As a sampling needle leaves a vial, the septum grips it and the vial tries to come along. Your part holds the vial down while the needle slides through.

Datum is the needle's axis. The needle is 3 mm across and moves straight up and down. An M4 threaded post hangs from the arm at (13, −19), and your part is set to height on its thread and locked by a nut from above. The vial's cap is 25.5 mm across with a 12 mm opening over the septum; it rises against your part from below, and must not be caught by anything beside it. The drive can pull with 27 N. Fuel drips on it and gets wiped off. We need 100 a year.

The pull has to land on the cap's rim, not on the soft septum. The tongue therefore ends in a 16 mm round about the needle, which overlaps the 12 mm opening by 2 mm all round. A 4.5 mm hole leaves the needle 0.75 mm of room on each side.

The post is 23 mm away. Under the tongue a boss, 11 mm across and 9.5 long, brings the M4 thread to 13.5 mm, so the part stays square on its post. It stands beside the cap with 4.8 mm to spare.

The tongue is 4 mm thick. At the boss's edge it carries 27 × 17.5 = 473 N mm on about 32 mm³, or 15 MPa, which is little for aluminium. Two thicknesses on a small part make it a milling, tumbled so that it wipes clean and has no sharp edges.

The model, in build123d:

```python
"""Stripper. The origin lies on the axis about which the arm swings, at the height of the bench; the needle's axis is at x = -106, y = 0, and z points up."""

import math
from build123d import *

Z = Vector(0, 0, 1)
CUT = Mode.SUBTRACT
ARM = 106
POST_AT = (-93, -19)
STRIPPER_Z = 155
STRIPPER_TOP = 168.5
TONGUE_T = 4
NEEDLE_D = 3


def polar(r, degrees):
    return Vector(r * math.cos(math.radians(degrees)), r * math.sin(math.radians(degrees)))


def spot(point, way=Z, across=None):
    """A place whose z points along way."""
    return Plane(origin=point, z_dir=way, x_dir=across).location


def upward(edges):
    face = Face(Wire(edges))
    return face if face.normal_at().Z > 0 else -face


def wrapped(*wheels, out=0):
    """The face inside a band that runs anticlockwise round wheels (u, v, radius); a negative radius bears on its back."""
    centres, radii = [Vector(*w[:2]) for w in wheels], [w[2] + out for w in wheels]
    normals = []
    for k in range(len(wheels)):
        span = centres[k] - centres[k - 1]
        normals.append(math.degrees(math.atan2(span.Y, span.X) - math.acos((radii[k - 1] - radii[k]) / span.length)))
    edges = []
    for k, (centre, r) in enumerate(zip(centres, radii)):
        start, end = normals[k], normals[(k + 1) % len(wheels)]
        sweep = (end - start) % 360 if r > 0 else -((start - end) % 360)
        edges.append(Edge.make_line(centres[k - 1] + polar(radii[k - 1], start), centre + polar(r, start)))
        edges.append(Edge.make_three_point_arc(*(centre + polar(r, start + sweep * f) for f in (0, 0.5, 1))))
    return upward(edges)


def prism(face, axis, start, end, mode=Mode.ADD):
    """Extrudes a face along x (drawn in y, z), y (drawn in x, z) or z, from start to end."""
    plane = {"x": Plane.YZ.offset(start), "y": Plane.XZ.offset(-end), "z": Plane.XY.offset(start)}[axis]
    with BuildSketch(plane) as sketch:
        add(face)
    extrude(sketch.sketch, amount=end - start, dir=plane.z_dir, mode=mode)


def boss(d, points, way, length, mode=Mode.ADD):
    """Cylinders from points along way."""
    with Locations(*[spot(p, way) for p in points]):
        Cylinder(d / 2, length, align=(Align.CENTER, Align.CENTER, Align.MIN), mode=mode)


def drill(d, points, way, depth, mouth=0):
    """Holes from points along way; mouth is the diameter of a 90 degree countersink or lead-in."""
    boss(d, points, way, depth, CUT)
    if mouth:
        with Locations(*[spot(p, way) for p in points]):
            Cone(mouth / 2, d / 2, (mouth - d) / 2, align=(Align.CENTER, Align.CENTER, Align.MIN), mode=CUT)


TONGUE, POST_BOSS_D = wrapped((-ARM, 0, 8), (*POST_AT, 5.5)), 11

with BuildPart() as piece:
    prism(TONGUE, "z", STRIPPER_TOP - TONGUE_T, STRIPPER_TOP)
    boss(POST_BOSS_D, [(*POST_AT, STRIPPER_Z)], Z, STRIPPER_TOP - TONGUE_T - STRIPPER_Z)
    drill(NEEDLE_D + 1.5, [(-ARM, 0, STRIPPER_Z)], Z, STRIPPER_TOP - STRIPPER_Z)
    drill(4, [(*POST_AT, STRIPPER_Z)], Z, STRIPPER_TOP - STRIPPER_Z)

result = piece.part
```
